Inside a dry thruster pod, the motor's wires must get from the end winding down into a well without touching the spinning magnets. Please design the piece that leads them.

Measure from the pod's axis and from the inner floor round the well. The well is 25 mm across and 10.1 mm deep. A notch of the same depth is cut in its wall, 8 mm wide, with a round end centred 15.3 mm from the axis. Your piece is bonded in there. The winding ends 1 mm above the floor, between radii 14 and 18.5 mm. The magnets reach radius 12.35 mm, end 2.6 mm above the floor and turn at up to 3,000 rpm.

The wires make a bundle 3.4 mm across and go on round the well. A tug on them must not reach the winding, which can get to 110 °C. Quantity: eight a year.

The notch gives the outline, so what is left to settle is the wires' path. I print the piece in sintered PA12, which melts far above 110 °C and insulates the wires from the metal. It is 7.6 mm wide, with 0.2 mm all round for adhesive, and its inner face continues the well's wall.

A 4 mm hole stands 16.3 mm from the axis, directly under the winding. Its near edge is 1.95 mm outside the magnets, so the bundle drops straight down clear of them. The top 4 mm closes round the wires. They are bonded in that ring, which takes any tug before it reaches the winding. Below it the hole opens towards the axis as a 4 mm wide slot, 6.1 mm high, through which the wires turn into the well.

The part in CadQuery (millimetres):

```python
"""Lead guide. Takes the wires from the end winding straight down into the well. They are bonded in its hole with the stator, so that no pull reaches the winding.
z runs along the pod's axis, toward the winding; the can's inner floor round the well lies at z = -79.6, not at 0."""

import cadquery as cq

CAN_FLOOR = -79.6
CAN_WELL_D, CAN_WELL_FLOOR = 25, -89.7  # holds the lead's slack
NOTCH_W, NOTCH_R = 8, 15.3  # in the well's wall, on the can's y
GUIDE_PLAY, GUIDE_HOLE, GUIDE_HOLE_R, GUIDE_BRIDGE = 0.2, 4, 16.3, 4  # its hole lies under the end winding

width = NOTCH_W - 2 * GUIDE_PLAY
height = CAN_FLOOR - CAN_WELL_FLOOR
floor = cq.Workplane("XY", origin=(0, 0, CAN_WELL_FLOOR))

guide = (
    floor.center(0, CAN_WELL_D / 2)
    .slot2D(2 * (NOTCH_R - CAN_WELL_D / 2) + width, width, 90)
    .extrude(height)
    .cut(floor.circle(CAN_WELL_D / 2).extrude(height))
    .cut(floor.moveTo(0, GUIDE_HOLE_R).circle(GUIDE_HOLE / 2).extrude(height))
    # the way out to the well
    .cut(floor.box(GUIDE_HOLE, GUIDE_HOLE_R, height - GUIDE_BRIDGE, centered=(True, False, False)))
)

result = guide
```
